Three upright crank shafts carry the platform of a microplate shaker round a 2 mm circle at up to 1,200 rpm, and this part holds one of them on a 6 mm steel base plate, which has a 25 mm H7 hole bored on the shaft's axis. Measured from the base's top face, the lower bearing (608, 22 x 7 mm) lies from 2.5 mm below to 4.5 mm above, and the upper one (6900, 22 x 6 mm), which must set the shaft's height, from 23.5 to 29.5 mm; at worst one crank takes the platform's whole pull of 14 N, turning with it, 64 mm above the base. A circuit board's edge passes 21.6 mm from the axis and a pulley begins 33 mm above the base, the life is 10,000 running hours, and 4,500 are needed a year.

Both bearings must share one axis, and that axis must stand where the base is bored. I turn the block from 6061 aluminium, with spigot, foot and both seats cut in one chucking.

The 24.98 mm spigot enters the base by 2.5 mm with 0.02 mm of play. It also houses part of the lower bearing, in a wall 1.5 mm thick.

Both seats are 22.03 mm, which leaves 0.03 mm for retaining compound. The upper ring sits on a 20 mm land and sets the height. The lower seat is 7.2 mm deep for a 7 mm ring, so that bearing never touches the land and cannot fight the upper one.

The platform's pull loads the upper bearing with at most 14 x 63 / 25.5 = 35 N, which is little for its size. The 42 mm outside just clears the circuit board. It leaves 2 mm of metal outside the three M4 threads in the foot, which stand on a 34 mm circle and take screws from under the base.

The part in FreeCAD (millimetres):

```python
"""Bearing block, upright as it stands. Z = 0 is the spigot's end, 2.5 mm below the base's top face."""

import math
import FreeCAD as App
import Part
from FreeCAD import Vector

BOND_GAP = 0.03
BLOCK_D, BLOCK_H, BLOCK_BORE, BLOCK_LAND, BLOCK_PCD, BLOCK_TAP = 42, 32, 22 + BOND_GAP, 20, 34, 8
SPIGOT_D = 24.98
SPIGOT_H = 2.5
LOWER_SEAT = 7.2
UPPER_SEAT = 6
BLOCK_HOLES = [(BLOCK_PCD / 2 * math.cos(math.radians(a)), BLOCK_PCD / 2 * math.sin(math.radians(a))) for a in (0, 120, 240)]


def pin(at, d, z0, z1):
    """An upright round of diameter d from z0 up to z1."""
    return Part.makeCylinder(d / 2, z1 - z0, Vector(*at, z0))


bore, land, spigot, r, seat = BLOCK_BORE / 2, BLOCK_LAND / 2, SPIGOT_D / 2, BLOCK_D / 2, BLOCK_H - UPPER_SEAT
# a 608 below and a 6900 above, whose shoulder sets the crank's height
points = [(bore + 0.4, 0), (spigot - 0.4, 0), (spigot, 0.4), (spigot, SPIGOT_H), (r - 0.4, SPIGOT_H), (r, SPIGOT_H + 0.4), (r, BLOCK_H - 0.5), (r - 0.5, BLOCK_H),
          (bore + 0.4, BLOCK_H), (bore, BLOCK_H - 0.4), (bore, seat), (land, seat), (land, LOWER_SEAT), (bore, LOWER_SEAT), (bore, 0.4)]
profile = Part.Face(Part.makePolygon([Vector(x, 0, z) for x, z in points + points[:1]]))
block = profile.revolve(Vector(0, 0, 0), Vector(0, 0, 1), 360)
for d, deep in ((4, BLOCK_TAP), (3.3, BLOCK_TAP + 3)):
    for p in BLOCK_HOLES:
        block = block.cut(pin(p, d, SPIGOT_H, SPIGOT_H + deep))

result = block.removeSplitter()
Part.show(result)
```
